On one side of a painting robot's forked wrist, this fixed journal carries the bending wrist body through a 50 × 65 × 7 ball bearing, with up to 500 N radially; the drive on the other side locates the wrist along the axis. From the cheek's outer face inward, a Ø56 bore runs 17 mm deep, a 55 × 70 × 7 lip seal in the wrist lies at 18.7 to 25.7 mm and the bearing at 26 to 33, while four M4 threads on Ø65 surround the bore outside, where loose cables lie from 7.5 mm off the face. A Ø30 cable spool passes through the middle and turns ±120° with the wrist, solvent mist reaches the seal, and the yearly need is 200.

The seal's lip runs directly on this part in solvent mist, so the surface may not rust and can't rely on a coating. I turn it from stainless 303.

The bearing seat is Ø49.98 mm and 7.5 mm long, so the inner ring slides and has 0.5 mm to float; the far drive alone locates the wrist. The seal runs on Ø55. A cone of about 30° leads up to it, so the lip passes the bearing seat freely and isn't cut in assembly. A Ø55.96 spigot centres the part in the cheek.

The bore is Ø40, which leaves 5 mm round the spool. At the cheek's inner face, 500 N on a 12.5 mm lever gives under 1 MPa, so the thin ring is ample.

The flange is Ø76 and 7 mm thick, below the cables. The M4 heads are sunk 4 mm and lie flush.

CAD program (CadQuery, mm):

```python
"""Trunnion. z = 0 is the cheek's outer face, and +z points outward; CHEEK_IN, CHEEK_OUT and J5_BEARING_Y count from the wrist's middle."""

import cadquery as cq

LEAD = 0.5  # lead-in chamfer of bores and spigots
PLAY = 0.04  # comes off a spigot's diameter
G6 = -0.02
CLEAR = {3: 3.4, 4: 4.5, 5: 5.5, 6: 6.6, 8: 9, 10: 11, 12: 13.5, 16: 18}
SINK = {3: 6.5, 4: 8, 5: 10, 6: 11, 8: 14.5, 10: 17.5, 16: 33}  # counterbores
CHEEK_IN = 45
CHEEK_OUT = 62
J5_BEARING, J5_BEARING_Y, TRUNNION_D, TRUNNION_PCD, TRUNNION_BORE, TRUNNION_T, TRUNNION_LAND = (50, 65, 7), -29, 76, 65, 40, 7, 3
J5_SEAL, J5_SEAL_LEAD, TRUNNION_PILOT = (55, 70, 7), (2, 3.5), 56  # the lip clears the bearing's seat and rides up a cone, ISO 6194

TRUNNION_TIP, TRUNNION_ROOT = -CHEEK_OUT - J5_BEARING_Y, CHEEK_IN - CHEEK_OUT
TRUNNION_STEP = TRUNNION_TIP + J5_BEARING[2] + LEAD  # the inner ring has room to float

seat_r = (J5_BEARING[0] + G6) / 2
seal_r = J5_SEAL[0] / 2
pilot_r = (TRUNNION_PILOT - PLAY) / 2
flange_r = TRUNNION_D / 2
bore_r = TRUNNION_BORE / 2

outside = [
    (seat_r - LEAD, TRUNNION_TIP),
    (seat_r, TRUNNION_TIP + LEAD),
    (seat_r, TRUNNION_STEP),
    (seal_r - J5_SEAL_LEAD[0], TRUNNION_STEP),
    (seal_r, TRUNNION_STEP + J5_SEAL_LEAD[1]),
    (seal_r, TRUNNION_ROOT),
    (pilot_r, TRUNNION_ROOT + pilot_r - seal_r),  # a small step is all cone
    (pilot_r, 0),
    (flange_r - LEAD, 0),
    (flange_r, LEAD),
    (flange_r, TRUNNION_T - LEAD),
    (flange_r - LEAD, TRUNNION_T),
]
inside = [
    (bore_r + LEAD, TRUNNION_TIP),
    (bore_r, TRUNNION_TIP + LEAD),
    (bore_r, TRUNNION_T - LEAD),
    (bore_r + LEAD, TRUNNION_T),
]

result = (
    cq.Workplane("XZ")
    .polyline(outside + inside[::-1])
    .close()
    .revolve(360, (0, 0, 0), (0, 1, 0))
    .faces(">Z")
    .workplane(origin=(0, 0, 0))
    .polarArray(TRUNNION_PCD / 2, 45, 360, 4)
    .cboreHole(CLEAR[4], SINK[4], TRUNNION_T - TRUNNION_LAND, TRUNNION_T)
)
```
